Twenty radial plungers are pushed outward by a ball bearing on an eccentric. We need the piece that draws them back in. Heights are from the plungers' axes.

- **Bearing 6211 C3,** whose extra play allows a tight fit on both rings: outer ring 100 across, from −8 to 13. It carries our piece, and its centre circles the shaft at 5 mm radius without the ring turning. A press sleeve must reach the inner ring from above.
- **Plungers:** hardened heads 13 across and 4 thick, crowned R60, which touch the bearing. Behind them is a 7.4 neck with a 0.8 fillet.
- **Barrels:** 13 across, inner ends 69 from the shaft's axis. A pin in each stops its plunger's crown at 56.5 from that axis on the way out.
- **Feed vane:** underside at 16.3.

Suction holds each plunger back with about 0.1 MPa × 50 mm² = 5 N, and stiff grease adds to that. The heads slide 5 mm to either side at every turn: 35 rpm for 3,000 hours, in grease. 300 a year.

Pulling is light work, but the heads rub on this ring for 35 × 60 × 3,000 = 6.3 million turns. So I choose for wear: 42CrMo4, turned from tube, hardened to 50 HRC and ground on its seat.

The section is an L. A 2.5 flange lies on the bearing's outer ring, and a lip hangs behind the heads. The seat is 99.96, pressed on with 0.04. That stretches the ring by at most 210,000 × 0.04 / 100 = 84 MPa.

The lip ends at 4.5, just above the neck's fillet, and so hooks the top 2 mm of each head. Its inner radius is 55.2. That leaves 1.0 behind a head in line with the eccentric, and about 0.5 behind one that sits 5 to the side.

Outside, the radius is 63. With the 5 of travel it reaches 68, 1 short of the barrels. On the far side it still reaches 58, past the 56.5 where the pin stops a crown, so a plunger that isn't hooked in keeps its barrel from seating. The top, at 15.5, clears the vane by 0.8. The bore of 90 lets the press sleeve through.

The part in OpenSCAD (millimetres):

```openscad
// Return ring. Lies on the bearing's outer ring at z = 0; its lip hangs behind the plungers' heads.

$fn = 360;

// DIN 509 E, at the shoulder of each ground seat
RELIEF_R = 0.8;
RELIEF_DEPTH = 0.3;
RELIEF_W = 2.5;
RELIEF_RAMP = 15;

CAM_BEARING = [55, 100, 21];
CAM_BEARING_Z = 190;
OUTLET_Z = 198;
HEAD_D = 13;
PLUNGER_NECK_D = 7.4;
PLUNGER_FILLET = 0.8;

RETURN_Z = CAM_BEARING_Z + CAM_BEARING[2];
RETURN_SEAT_Z = OUTLET_Z + HEAD_D / 2 + 0.5;
RETURN_BOTTOM = OUTLET_Z + PLUNGER_NECK_D / 2 + PLUNGER_FILLET;
RETURN_R = 63;  // so wide that a barrel doesn't seat unless its plunger is hooked in
RETURN_LIP_R = 55.2;
RETURN_TOP = RETURN_Z + 2.5;
RETURN_BORE = 90;
RETURN_SEAT_D = CAM_BEARING[1] - 0.04;

// Points of a rounded inner corner at (r, z), from its ceiling to its outer wall.
function inner_corner(r, z, radius, steps = 16) =
    [for (i = [0 : steps])
        let (a = 90 * (1 - i / steps))
        [r - radius + radius * cos(a), z - radius + radius * sin(a)]];

// Points of the undercut in a bore, from the shoulder down to the seat.
function bore_relief(r, shoulder) =
    let (
        root = round((r + RELIEF_DEPTH) * 10) / 10,
        floor_w = round((RELIEF_W - RELIEF_DEPTH / tan(RELIEF_RAMP)) * 10) / 10
    )
    concat(
        inner_corner(root, shoulder, RELIEF_R),
        [[root, shoulder - floor_w], [r, shoulder - RELIEF_W]]
    );

bore = RETURN_SEAT_D / 2;

translate([0, 0, -RETURN_Z])
    rotate_extrude()
        polygon(concat(
            [[RETURN_BORE / 2, RETURN_Z]],
            bore_relief(bore, RETURN_Z),
            [[bore, RETURN_SEAT_Z + 0.5], [bore + 0.5, RETURN_SEAT_Z]],
            inner_corner(RETURN_LIP_R, RETURN_SEAT_Z, 0.5),
            [
                [RETURN_LIP_R, RETURN_BOTTOM],
                [RETURN_R, RETURN_BOTTOM],
                [RETURN_R, RETURN_TOP - 1],
                [RETURN_R - 1, RETURN_TOP],
                [RETURN_BORE / 2, RETURN_TOP]
            ]
        ));
```
